Stained racks leave a bench slide stainer in a drawer that opens 210 mm. Its front is also what the user pulls on. Millimetres from the machine's centre (x), front face (y) and bench (z).

- The drawer tray's upright wall lies behind it on y 28. M4 screws come through from behind at x 184.5/341.5, z 150/204.
- A steel strike plate sits on its back, held by two 2.9 mm tapping screws at x 251/275, z 44.
- The magnet holds with 12 N and the slides rub with 2 N, so a pull takes 14 N.
- Room: x 154.5 to 371.5, and up to z 285.
- The face lies flush with the neighbouring panels: y 0 up to z 178, y 3 from z 183, joined by a concave arc of 6 mm radius. No handle stands out.
- Lower edge: z 30.
- 200 a year.

With no handle allowed, the pull has to be carved into the panel. Routing from ABS plate does this without a mould, which 200 a year would not repay. The panel is then painted.

A scoop 203 mm wide starts at z 177 and deepens upward to about y 21 at z 227. From there a pocket, cut from the back, leaves a lip 5 mm thick above z 237, with 20 mm behind it for the fingers. The pocket starts 10 mm below the lip's edge, so scoop and pocket open into each other. This depth is why the panel is 28 mm thick.

The lip spans 207 mm between the sides. A 14 N pull at its middle gives 14 x 207 / 4 = 725 N mm on a section of 46.5 x 5² / 6 = 194 mm³, or under 4 MPa if the lip's whole height shares the pull, which is low for ABS.

The panel is 216 mm wide, 0.5 mm clear on each side. Four holes take heat-set M4 inserts; two of 2.2 mm take the tapping screws.

The model, in FreeCAD:

```python
"""Unload front."""

import math
import FreeCAD as App
import Part
from FreeCAD import Vector

Y = Vector(0, 1, 0)
SIDES = (-1, 1)
TOP, SKIRT = 582, 30  # fingers and a spanner pass under the skirt
INSET, COVE, STEP_Z, SEAM = 3, 6, 178, 0.5  # the styling step is a cove
COVE_Z = STEP_Z + math.sqrt(COVE ** 2 - (COVE - INSET) ** 2)
BASE_Z = 36
PITCH = 66.5
COLUMNS = [-402 + k * PITCH for k in range(12)]
UNLOAD = COLUMNS[9:]
FRONT_T, FRONT_TOP, PULL_Z, PULL_DEEP, PULL_EDGE, PULL_R, PULL_LIP = 28, 283.5, (177, 237), 22, 7, 4, 8
POCKET_MORE, POCKET_DROP, POCKET_R = 2, 10, 5  # the room behind the pull's lip is this much wider a side, and starts this much lower


def styled(x, top, thick):
    """The panels' section at x; y runs inward from the outer face."""
    outline = Part.makePolygon([Vector(x, y, z) for y, z in (
        (INSET, COVE_Z), (INSET, top), (thick, top), (thick, SKIRT), (0, SKIRT), (0, STEP_Z))])
    angle = math.atan2(STEP_Z - COVE_Z, COVE - INSET) / 2
    middle = Vector(x, INSET - COVE + COVE * math.cos(angle), COVE_Z + COVE * math.sin(angle))
    cove = Part.Arc(Vector(x, 0, STEP_Z), middle, Vector(x, INSET, COVE_Z)).toShape()
    return Part.Face(Part.Wire(outline.Edges + [cove]))


SCOOP_R = (PULL_DEEP ** 2 + (PULL_Z[1] - PULL_Z[0]) ** 2) / (2 * PULL_DEEP)

x, half = sum(UNLOAD) / 3, 1.5 * PITCH + 8.75

scoop_half = half - PULL_EDGE
scoop_x = x - scoop_half
inner = Vector(scoop_x, PULL_DEEP, PULL_Z[1])
lowest = Vector(scoop_x, PULL_DEEP - SCOOP_R, PULL_Z[1] - SCOOP_R)
outer = Vector(scoop_x, PULL_DEEP - 2 * SCOOP_R, PULL_Z[1])
scoop_wire = Part.Wire([Part.Arc(inner, lowest, outer).toShape(), Part.LineSegment(outer, inner).toShape()])
scoop = Part.Face(scoop_wire).extrude(Vector(2 * scoop_half, 0, 0))
scoop = scoop.makeFillet(PULL_R, scoop.Edges)

pocket_half = scoop_half + POCKET_MORE
pocket_z = PULL_Z[1] - POCKET_DROP
pocket = Part.makeBox(2 * pocket_half, FRONT_T - PULL_LIP, TOP - pocket_z, Vector(x - pocket_half, PULL_LIP, pocket_z))
pocket = pocket.makeFillet(POCKET_R, [e for e in pocket.Edges
                                      if e.BoundBox.YLength > 1 and abs(e.CenterOfMass.z - pocket_z) < 0.01])

insert_seats = [Part.makeCylinder(5 / 2, 7, Vector(x + i * (half - 30), FRONT_T - 7, 177 + j * 27), Y)
                for i in SIDES for j in SIDES]
strike_holes = [Part.makeCylinder(2.2 / 2, 10.5, Vector(x + s * 12, FRONT_T + 1.2 - 10.5, BASE_Z + 8), Y)
                for s in SIDES]

front = styled(x - half + SEAM, FRONT_TOP, FRONT_T).extrude(Vector(2 * (half - SEAM), 0, 0))
front = front.cut(scoop)
front = front.cut(pocket)
for hole in insert_seats + strike_holes:
    front = front.cut(hole)

result = front
Part.show(result)
```
